In the centre section of a spray boom, a sloping brace on each side carries the weight of the folding wing inward.

Sideways from the boom's middle, heights from the lower chord's axis:
- inner end: on an upright whose outer face is at 580 mm
- lower chord: 25 mm square, so its top is at 12.5 mm
- upper chord: 25 mm square, underside at 167.5 mm; the outer end of the brace meets it
- end post: inner face at 1,137.5 mm; it carries the wing's hinges

The wing and its gear weigh 11 kg and are shaken at 3 g, which puts 330 N on the end post. The whole boom hangs on lift arms, so grams count. 120 pieces a year, wet with spray.

The upper chord should be held close to the end post, where the load comes in. At 45° the brace would reach it only some 720 mm from the middle and leave over 400 mm of chord to bend. At 18° it lands at 1,003 mm.

The flat angle raises the force: 330 / sin 18° = 1,070 N in compression. That is still little. A 20 × 20 × 1.5 tube has about 105 mm² and sees 10 MPa, and over its 445 mm it would yield, at some 37 kN, before it buckled. It weighs under 0.4 kg.

Its centre line starts 30 mm up (DIAGONAL_Z), which keeps the foot 7 mm above the lower chord. A start at 24 mm would leave only 1 mm. That is too little: the bead that joins the upright to the chord stands some 3 mm high, and the foot would ride on it. The inner diagonal, on the upright's other face, would clear the chord by only 0.7 mm from 24 mm, so its designer is asked to start at 30 mm too. The inner end is cut 18° off square to lie on the upright. The outer end is a long bevel that lies flat on the chord over 65 mm. It is S355, sawn and ground, and MIG-welded into the truss.

CAD program (FreeCAD, mm):

```python
"""Outer diagonal, drawn level: origin on its centre line at the inner end, x along it toward the wing, z toward its upper side."""

import FreeCAD as App
import Part
from FreeCAD import Vector
from math import radians, sin, tan

w, h, wall, r = 20, 20, 1.5, 3  # box tube: w along y, h along z, outer corner radius r
CHORD = 25
ARM_GAP = 180
DIAGONAL_Z, OUTER_SLOPE = 30, 18  # the foot stands clear of the seam between upright and lower chord

length = (ARM_GAP - CHORD / 2 - DIAGONAL_Z) / sin(radians(OUTER_SLOPE))
start, end = OUTER_SLOPE, OUTER_SLOPE - 90  # along x; its cuts lean by start and end, top forward


def overhang(lean):
    return h / 2 * abs(tan(radians(lean)))


def rounded_bar(x, length, w, h, r):
    bar = Part.makeBox(length, w, h, Vector(x, -w / 2, -h / 2))
    return bar.makeFillet(r, [e for e in bar.Edges if e.BoundBox.XLength > length / 2])


# box tube, long enough for both slanted cuts
before, after = 2 * overhang(start), 2 * overhang(end)
stock = before + length + after
outer = rounded_bar(-before, stock, w, h, r)
inner = rounded_bar(-before, stock, w - 2 * wall, h - 2 * wall, r - wall)
tube = outer.cut(inner)

# side view between the two cuts, taller and wider than the tube
corners = [
    Vector(x + z * tan(radians(lean)), -w, z)
    for x, lean, z in ((0, start, -h), (length, end, -h), (length, end, h), (0, start, h))
]
side = Part.Face(Part.makePolygon(corners + corners[:1]))

result = tube.common(side.extrude(Vector(0, 2 * w, 0)))
Part.show(result)
```
